The headstock of our welding cell is open at the back, where the chuck's gears, motor and current brushes sit. It needs a cover that keeps hands and grinding dust out, and that comes off for service a few times a year.

It closes against the rear edges of two steel side walls, each 10 mm thick, 770 mm apart over their outer faces. The edges rise vertically for 803 mm from the base plate to a shoulder. From there they lean forward, 42.6° from the vertical, for 822 mm up to the roof. The edges may be drilled and tapped. Between the walls a 40 mm square steel tube lies on the base plate, its rear face flush with the edges.

It carries no load except a person leaning on it. Painted finish to match the housing. We build 20 cells a year.

One sheet with a single bend can follow both faces, so there is no joint at the shoulder for dust to enter. I use DC01, which bends cleanly, 3 mm thick with a 3 mm inside radius. The bend stiffens the panel across its middle. The walls' shoulders are sharp, and the inside radius would foul them by 3 × (1/cos 21.3° − 1) = 0.2 mm, so I've asked the walls' designer to round both corners to 4 mm, which clears the bend and lets the sheet lie on both faces. This rounding and the tapped holes in the edges belong to the walls, so the model, which holds only the cover, doesn't show them.

At 770 mm wide it covers both wall edges fully. The lower end stops 2 mm above the base plate, so the cover hangs on its screws and doesn't jam on paint or weld. The sheet lies against the square tube there, which shuts the gap to dust.

Twelve 5.5 mm holes take M5 screws into the middle of the 10 mm edges. There are three on each side of each face, 340 mm apart, which holds the long edges down without making removal tedious.

The sheet weighs 0.77 × 1.63 × 3 × 7.85 = 30 kg, so taking it off is a job for two. Laser cutting and one press-brake stroke need no special tooling.

The part in FreeCAD (millimetres):

```python
"""Back cover. Its back lies flat, inner face up, with the shoulder at the origin."""

import math
import FreeCAD as App
import Part
from FreeCAD import Vector

X, Y, Z = Vector(1, 0, 0), Vector(0, 1, 0), Vector(0, 0, 1)
CLEAR = {3: 3.4, 4: 4.5, 5: 5.5, 6: 6.6, 8: 9, 10: 11, 12: 13.5, 16: 17.5, 20: 22}  # ISO 273, medium


def both(size):
    return -size / 2, size / 2


def strut(d, a, b):
    way = b - a
    return Part.makeCylinder(d / 2, way.Length, a, way)


TRACK_TUBE = 100
TRACK_Z = 72
TRACK_TOP = TRACK_Z + TRACK_TUBE / 2
BASE_T = 25
HOUSING_LENGTH, HOUSING_WIDTH, HOUSING_TOP, ROOF_LENGTH, SHOULDER_Z = 812, 770, 1555, 255, 950
SIDE_T = 10
COVER_T = 3
FLOOR_Z = TRACK_TOP + BASE_T
SLOPE = Vector(0, HOUSING_TOP - SHOULDER_Z, HOUSING_LENGTH - ROOF_LENGTH)
COVER_ROWS = (60, 400, 740)  # down the back, and up the slope, from the shoulder


def cover_seats():
    """The cover's screws along one side wall, in that wall's plane."""
    up = SLOPE / SLOPE.Length
    return [(along * s, out) for along, out in ((-Y, -Z), (up, up.cross(X))) for s in COVER_ROWS]


up = SLOPE / SLOPE.Length
inward = X.cross(up)
half_bend = math.acos(up.y) / 2
mitre = COVER_T * math.tan(half_bend)
slope = up * (SLOPE.Length + mitre)

# the section, with the bend's two arcs about one centre
left = Vector(both(HOUSING_WIDTH)[0], 0, 0)
outer_r = 2 * COVER_T
centre = left + Vector(0, mitre - outer_r * math.tan(half_bend), outer_r)
middle = Vector(0, math.sin(half_bend), -math.cos(half_bend))
outer = [centre + way * outer_r for way in (-Z, middle, -inward)]
inner = [centre + way * COVER_T for way in (-Z, middle, -inward)]
bottom = left + Y * (FLOOR_Z + 2 - SHOULDER_Z)
top = left + Y * mitre + slope

section = Part.Wire([
    Part.LineSegment(bottom, outer[0]).toShape(),
    Part.Arc(*outer).toShape(),
    Part.LineSegment(outer[2], top).toShape(),
    Part.LineSegment(top, top + inward * COVER_T).toShape(),
    Part.LineSegment(top + inward * COVER_T, inner[2]).toShape(),
    Part.Arc(*inner[::-1]).toShape(),
    Part.LineSegment(inner[0], bottom + Z * COVER_T).toShape(),
    Part.LineSegment(bottom + Z * COVER_T, bottom).toShape(),
])
cover = Part.Face(section).extrude(X * HOUSING_WIDTH)

holes = []
for at, way in cover_seats():
    for x in both(HOUSING_WIDTH - SIDE_T):
        seat = at + Vector(x, 0, COVER_T)
        holes.append(strut(CLEAR[5], seat - way, seat + way * (COVER_T + 1)))

result = cover.cut(holes)
Part.show(result)
```
